- Outer cover of the right side of an exoskeleton's waist band, from the back corner forward round the hip drive.
- Datum: midway between the hip axes; x forward, y left, z up. The outer face may reach y −230.
- Drive on the hip axis: 72.4 mm across, with a flat 32.6 mm from the axis toward the 2.2 mm screw below, out to y −216.8, then 64.6 mm across out to −237.8. It is wired before this cover goes on, from outside.
- A teardrop cap covers the drive's end: radii 37.5 and 17.5, centres 35 apart, pointing 125° above forward, foot at y −227.2, where its 1.5 mm wall is welded to this cover.
- A liner closes the wearer's side at y −187. Its wells for 2.9 mm screws end at y −207, at (x, z) (−30, 38), (−52, 86), (−80, 86); a 2.2 mm screw comes at (22.7, −27).
- The rear cover, about 55 mm high, meets it near x −128, y −181.
- A snap-in switch, 13.6 × 8.6 mm, sits low behind the hip.
- Knocks, rain, sweat. 2,000 a year.

Appearance, knocks and volume point to a PC-ABS moulding. The wall is 1.8 mm, and the shell is open toward the wearer so that it slides on over the finished drive. Its side walls have 1.2° of draft that way, and its outer edges are rounded to 3 mm.

A teardrop window of 33 mm radius clears the 32.3 mm radius of the drive's end, and its nose passes the wiring. The cap sits in a recess 0.8 mm deep, which locates it and hides its edge toward the arm. Round the barrel a 5 mm rounding would cut the recess away: its floor would end at 36.8 mm radius, under a cap of 37.5 mm, and beside the small boss's core hole only 0.2 mm of it would be left to weld and to keep out rain. The 3 mm rounding carries the floor out to 38 mm and leaves a wall 0.3 mm high; beside the core hole, which reaches 36.6 mm, 0.9 mm of the cap's wall finds a seat. The same edge runs on to the rear cover. Its designer is asked to round cover and seal to 3 mm too, since a 5 mm corner would leave a step of 0.8 mm at the joint, and the left side's cover is asked to match.

Three screw bosses stand on the outer wall, 5.8 mm across at the tip. Each is cored down to the wall, but the two upper ones are still 1.9 and 2.1 mm thick at the foot, where a 1.8 mm wall bears about 1.1 mm without a sink mark. So each of these two has a groove round its foot, 1.5 mm wide and 0.5 mm deep in the wall's inner face, and its hole goes as deep, which leaves 1.3 mm of wall. The largest ball that fits into the plastic at the foot shrinks from 2.4 mm to 2.1 mm at both, since the wall slants under the thinner, rear one; a 1.1 mm boss would have 2.0 mm, and the groove alone would leave 2.3 mm. Both are still 0.1 to 0.2 mm over, so a faint mark is possible at each. The cap hides the third. The small boss in front of the drive is also cored from outside, where the cap hides the hole. With a screw hole 7 mm deep, its two cores would leave 8 mm of solid plastic between them, 6.5 mm thick through to the barrel's face, which would sink. The hole is therefore 13 mm deep, so that 2 mm is left; the outer core's pin, 24 mm long and 2.6 mm thick, is too slender to be made longer. Even then about 3 mm of plastic stands between the outer core and the barrel's face, and 3.5 mm beside the screw's hole, so a shallower sink remains. The outside has a fine grain to hide it, and the first mouldings must show whether it does. The grain is at most about 0.02 mm deep, as 1.2° of draft frees no more from the mould. It covers the whole outside, since a patch would show, and the designers of the cap and the other covers are asked for the same.

The end toward the rear cover stops 0.5 mm short of the joint plane, which leaves room for a seal. The switch has a plain rectangular cut-out in the sloping underside.

The model, in FreeCAD, which leaves out only the grain:

```python
"""Right arm shell. Its outside has a fine grain, which isn't modelled."""

import FreeCAD as App
import Part
from FreeCAD import Vector
from math import acos, cos, degrees, hypot, radians, sin, tan


def sind(angle):
    return sin(radians(angle))


def cosd(angle):
    return cos(radians(angle))


def tand(angle):
    return tan(radians(angle))


def polar(radius, angle):
    """Seen from the side: angle above forward."""
    return Vector(radius * cosd(angle), 0, radius * sind(angle))


FLEXION, EXTENSION = 110, 30
CLOCK = 90 + (FLEXION - EXTENSION) / 2   # the drive's x axis points away from the middle of the swing
WALL, LINER_T, EDGE_R = 1.8, 2, 3    # a larger rounding would cut away the cap's seat round the barrel
SEAM_GAP = 1
BAND_REAR, BAND_Y, BAND_T = -158, 228, 43
BAND_TOP, BAND_BOTTOM, BARREL_R = 101, 47.5, 39
TOP_SLOPE, TOP_BLEND, BOTTOM_SLOPE, BOTTOM_BLEND = 45, 78, 64, 42
BACK_R, BACK_TURN, CORNER_R, SEAM_TURN = 320, 21, 100, 32
ARM_DRAFT = 1.2
CORNER_X = BAND_REAR + BACK_R * (1 - cosd(BACK_TURN)) + CORNER_R * cosd(BACK_TURN)
CORNER_Y = CORNER_R - BAND_Y
BAND_FRONT = 160                     # the plan runs on past the drives
RIM = BAND_T - LINER_T
LIP_H = 2
ARM_SCREWS, ARM_SCREW_Y = ((-30, 38), (-52, 86), (-80, 86)), 207   # x, z
BARREL_SCREW = polar(35.3, CLOCK + 180)  # it shuts the seam in front of the drive
BARREL_PILOT_L, BARREL_CORE = 13, (2.6, 24)  # its boss is cored out from under the cap as well, to 2 mm from the screw's hole, against a sink mark
BOSS_D = 5.8
BOSS_PILOT = 2.45
BOSS_DRAFT = 0.6
FOOT_GROOVE = (9.6, 0.5)             # round the two upper bosses, and under their holes, against sink marks: diameter, depth in the wall
CAP_R, CAP_NOSE_R, CAP_NOSE_AT, CAP_ANGLE = 37.5, 17.5, 35, 125
CAP_SINK = 0.8
SMALL_BOSS_D = 4.2
SMALL_PILOT = 1.75
WINDOW = (33, 13, 31)                # it passes over the wired drive: radius, the nose's radius and place
SWITCH_AT, SWITCH_Y, SWITCH_HOLE = 34, 209, (13.6, 8.6)
BRACKET_Y = BAND_Y - RIM             # the liner's outer face, on which the hip bracket lies
TOP_NORMAL, BOTTOM_NORMAL = 90 - TOP_SLOPE, 270 - BOTTOM_SLOPE
PRISM_Y = 140
OUTWARD, INWARD = Vector(0, -1, 0), Vector(0, 1, 0)


def line(a, b):
    return Part.LineSegment(a, b).toShape()


def arc(a, mid, b):
    return Part.Arc(a, mid, b).toShape()


def tapered_post(d, length, draft, base, direction=OUTWARD):
    """A cone that widens from its base on, or narrows at a negative draft."""
    return Part.makeCone(d / 2, d / 2 + length * tand(draft), length, base, direction)


def teardrop(radius, nose_radius, nose_at, angle, y):
    """Two circles and their common tangents; the nose lies at the angle."""
    turn = degrees(acos((radius - nose_radius) / nose_at))
    centre = Vector(0, y, 0)
    nose = centre + polar(nose_at, angle)
    big = [centre + polar(radius, angle + way * turn) for way in (1, -1)]
    small = [nose + polar(nose_radius, angle + way * turn) for way in (1, -1)]
    return Part.Wire([
        arc(big[0], centre - polar(radius, angle), big[1]),
        line(big[1], small[1]),
        arc(small[1], nose + polar(nose_radius, angle), small[0]),
        line(small[0], big[0]),
    ])


def arm_outline(inset, y):
    """The arm from the side: level at the back, then drooping round the barrel."""
    radius, top, bottom, rear = BARREL_R - inset, BAND_TOP - inset, BAND_BOTTOM + inset, BAND_REAR - 10
    centre = Vector(0, y, 0)

    # the blends' centres
    top_r, bottom_r = TOP_BLEND - inset, BOTTOM_BLEND + inset
    crest = Vector((radius - top_r - (top - top_r) * sind(TOP_NORMAL)) / cosd(TOP_NORMAL), y, top - top_r)
    hollow = Vector((radius + bottom_r - (bottom - bottom_r) * sind(BOTTOM_NORMAL)) / cosd(BOTTOM_NORMAL), y, bottom - bottom_r)

    barrel_top, barrel_bottom = centre + polar(radius, TOP_NORMAL), centre + polar(radius, BOTTOM_NORMAL)
    crest_front, crest_rear = crest + polar(top_r, TOP_NORMAL), crest + polar(top_r, 90)
    hollow_front, hollow_rear = hollow - polar(bottom_r, BOTTOM_NORMAL), hollow - polar(bottom_r, 270)
    rear_top, rear_bottom = Vector(rear, y, top), Vector(rear, y, bottom)
    return Part.Wire([
        line(barrel_top, crest_front),
        arc(crest_front, crest + polar(top_r, (TOP_NORMAL + 90) / 2), crest_rear),
        line(crest_rear, rear_top),
        line(rear_top, rear_bottom),
        line(rear_bottom, hollow_rear),
        arc(hollow_rear, hollow - polar(bottom_r, (BOTTOM_NORMAL + 270) / 2), hollow_front),
        line(hollow_front, barrel_bottom),
        arc(barrel_bottom, centre + polar(radius, 270), barrel_top),
    ])


def plan_prism(offset):
    """All that lies further inside the band's outer face than offset."""
    radius, z = CORNER_R - offset, -200
    front = Vector(BAND_FRONT, CORNER_Y - radius, z)
    corner = Vector(CORNER_X, CORNER_Y - radius, z)
    mid = Vector(CORNER_X + radius * cosd(225), CORNER_Y + radius * sind(225), z)
    rear = Vector(CORNER_X - radius, CORNER_Y, z)
    inner = Vector(BAND_FRONT, CORNER_Y, z)
    outline = Part.Wire([line(front, corner), arc(corner, mid, rear), line(rear, inner), line(inner, front)])
    return Part.Face(outline).extrude(Vector(0, 0, 450))


def arm_prism(inset):
    end_y = BAND_Y + 5
    outlines = [arm_outline(inset + (y - BAND_Y) * tand(ARM_DRAFT), -y) for y in (PRISM_Y, end_y)]
    return Part.makeLoft(outlines, True, True)


def band_body(inset):
    """The arm's outer body (or, inset, its room): a drafted prism cut to the plan, with rounded edges."""
    body = arm_prism(inset).common(plan_prism(inset)).Solids[0]

    def on_outer_face(point):
        if point.x > CORNER_X:
            depth = BAND_Y + point.y
        else:
            depth = CORNER_R - hypot(point.x - CORNER_X, point.y - CORNER_Y)
        return abs(depth - inset) < 1e-3

    # the outer face's edges, but for the upright ones
    rims = [e for e in body.Edges if e.BoundBox.XLength > 0.1 and all(on_outer_face(v.Point) for v in e.Vertexes)]
    return body.makeFillet(EDGE_R - inset, rims)


def hollow_shell(screws, grooved):
    """The body less its room, open toward the wearer, with a cored boss for each screw, and a groove round the foot of some."""
    groove_d, groove_h = FOOT_GROOVE
    room = band_body(WALL)
    room = room.fuse([tapered_post(groove_d, BAND_T, -BOSS_DRAFT, base) for base in grooved])
    room = room.common(plan_prism(WALL - groove_h))  # it ends the grooves within the wall
    for base in screws:
        post = tapered_post(BOSS_D, BAND_T, BOSS_DRAFT, base)
        room = room.cut(post.cut(tapered_post(BOSS_PILOT, BAND_T, -BOSS_DRAFT, base)))
    return band_body(0).cut(room).cut(plan_prism(RIM))


def arm_shell():
    """The right arm's shell before its controls: the boss in the barrel, the cap's seat and the window for the drive."""
    boss_y = BRACKET_Y + LIP_H
    boss_r = SMALL_BOSS_D / 2
    end_r = boss_r + BAND_T * tand(BOSS_DRAFT)
    boss = Part.makeLoft([
        teardrop(boss_r, boss_r, 2 * WALL, CLOCK + 180, -boss_y),
        teardrop(end_r, end_r, 2 * WALL, CLOCK + 180, -boss_y - BAND_T),
    ], True, True)
    boss.translate(BARREL_SCREW)
    boss = boss.common(band_body(WALL / 2))

    screws = [Vector(x, -ARM_SCREW_Y, z) for x, z in ARM_SCREWS]
    shell = hollow_shell(screws, screws[1:])  # the cap hides the first boss, and its seat thins the wall there

    # radial seam between rear cover and arm shell
    rear = Part.makeBox(200, 400, 450, Vector(SEAM_GAP / 2 - 200, -200, -200))
    rear.rotate(Vector(0, 0, 0), Vector(0, 0, 1), 270 + SEAM_TURN)
    rear.translate(Vector(CORNER_X, CORNER_Y, 0))
    shell = shell.cut(rear)

    shell = shell.fuse(boss).removeSplitter()
    shell = shell.cut(tapered_post(SMALL_PILOT, BARREL_PILOT_L, -BOSS_DRAFT / 2, BARREL_SCREW + Vector(0, -boss_y, 0)))
    shell = shell.cut(tapered_post(*BARREL_CORE, -BOSS_DRAFT / 2, BARREL_SCREW + Vector(0, -BAND_Y, 0), INWARD))

    seat_y = CAP_SINK - BAND_Y
    seat = Part.Face(teardrop(CAP_R + 0.2, CAP_NOSE_R + 0.2, CAP_NOSE_AT, CAP_ANGLE, seat_y))
    shell = shell.cut(seat.extrude(OUTWARD * (2 * CAP_SINK)))
    window = Part.Face(teardrop(*WINDOW, CAP_ANGLE, seat_y))
    return shell.cut(window.extrude(INWARD * (2 * WALL)))


def switch_opening():
    """The power switch's cut-out, in the arm's straight lower wall."""
    reach = BARREL_R + (BAND_Y - SWITCH_Y) * tand(ARM_DRAFT)
    out, onward = polar(1, BOTTOM_NORMAL), polar(1, BOTTOM_NORMAL - 90)
    across = out * sind(ARM_DRAFT) + Vector(0, cosd(ARM_DRAFT), 0)
    centre = out * reach + onward * SWITCH_AT + Vector(0, -SWITCH_Y, 0)
    depth = WALL + 0.5
    length, width = SWITCH_HOLE
    corners = [centre - out * depth + onward * (i * length / 2) + across * (j * width / 2)
               for i, j in ((-1, -1), (1, -1), (1, 1), (-1, 1), (-1, -1))]
    return Part.Face(Part.makePolygon(corners)).extrude(out * (2 * depth))


result = arm_shell().cut(switch_opening())
Part.show(result)
```
